- One of four points that hold a removable front cover without tools and guide it home.
- Cover side: a round boss, 14 mm across at its tip, with a flush magnet of 10 x 3 mm. It approaches straight on, up to 4 mm off centre.
- Datum: the front face of the frame. The boss's tip must stop 6 mm in front of it.
- Behind the face: a 5.5 mm hole through 2 mm of sheet, then a second 2 mm sheet with a pressed-in M5 nut that ends 6 mm behind the datum.
- Load: the cover weighs about 0.7 kg and hangs on all four points. Pulling it off by one edge tips the boss.
- Steam, splashes and daily handling.
- 1,200 a year.

The magnet needs iron to pull on and the kitchen needs stainless, so the catch is ferritic 430. All its working faces are round, which makes it a turned part from 24 mm bar.

It is a cup 14 mm high. The floor lies 6 mm above the frame, where the boss must stop, and gives the magnet a solid face.

The mouth opens to 22.4 mm. Against a 14 mm boss that allows (22.4 - 14)/2 = 4.2 mm of error, covering the 4 mm asked. A cone 5 mm deep narrows to a 15.4 mm bore, whose last 3 mm centres the boss with 0.7 mm of play all round, loose enough to let the cover tip off.

An M5 stud is turned on the back, 7 mm long, so it passes both sheets and fills the nut. A 3 mm cross hole through the base takes a tommy bar for tightening.

The model, in CadQuery:

```python
"""Cover catch. A magnetic cup whose cone finds one boss of the front cover from 4 aside."""

import math
import cadquery as cq

PITCH = {3: 0.5, 4: 0.7, 5: 0.8, 6: 1, 8: 1.25, 24: 1.5}
CATCH_D = 24
CATCH_H = 14
CATCH_DEEP = 8
CATCH_BORE = 15.4
CATCH_CONE = (22.4, 5)
CATCH_STUD = 7


def turned(profile):
    """A body of revolution about z from (diameter, z) points."""
    return (
        cq.Workplane("XZ")
        .polyline([(d / 2, z) for d, z in profile])
        .close()
        .revolve(360, (0, 0), (0, 1))
    )


def stud_profile(d, start, length):
    """An outside thread that leaves a shoulder at start, with its relief and its chamfered tip."""
    way, core, relief = math.copysign(1, length), round(d - 1.5 * PITCH[d], 1), 2
    return [
        (core, start),
        (core, start + way * relief),
        (d, start + way * relief),
        (d, start + length - way * PITCH[d] * 0.7),
        (d - 1.4 * PITCH[d], start + length),
        (0, start + length),
    ]


def catch_cup():
    mouth, cone = CATCH_CONE
    return [(mouth, CATCH_H), (CATCH_BORE, CATCH_H - cone), (CATCH_BORE, CATCH_H - CATCH_DEEP)]


floor = CATCH_H - CATCH_DEEP
catch = turned([(0, floor), *catch_cup()[::-1], (CATCH_D, CATCH_H), (CATCH_D, 0), *stud_profile(5, 0, -CATCH_STUD)])
catch = catch.cut(cq.Workplane("YZ").center(0, floor / 2).circle(3 / 2).extrude(CATCH_D, both=True))

result = catch
```
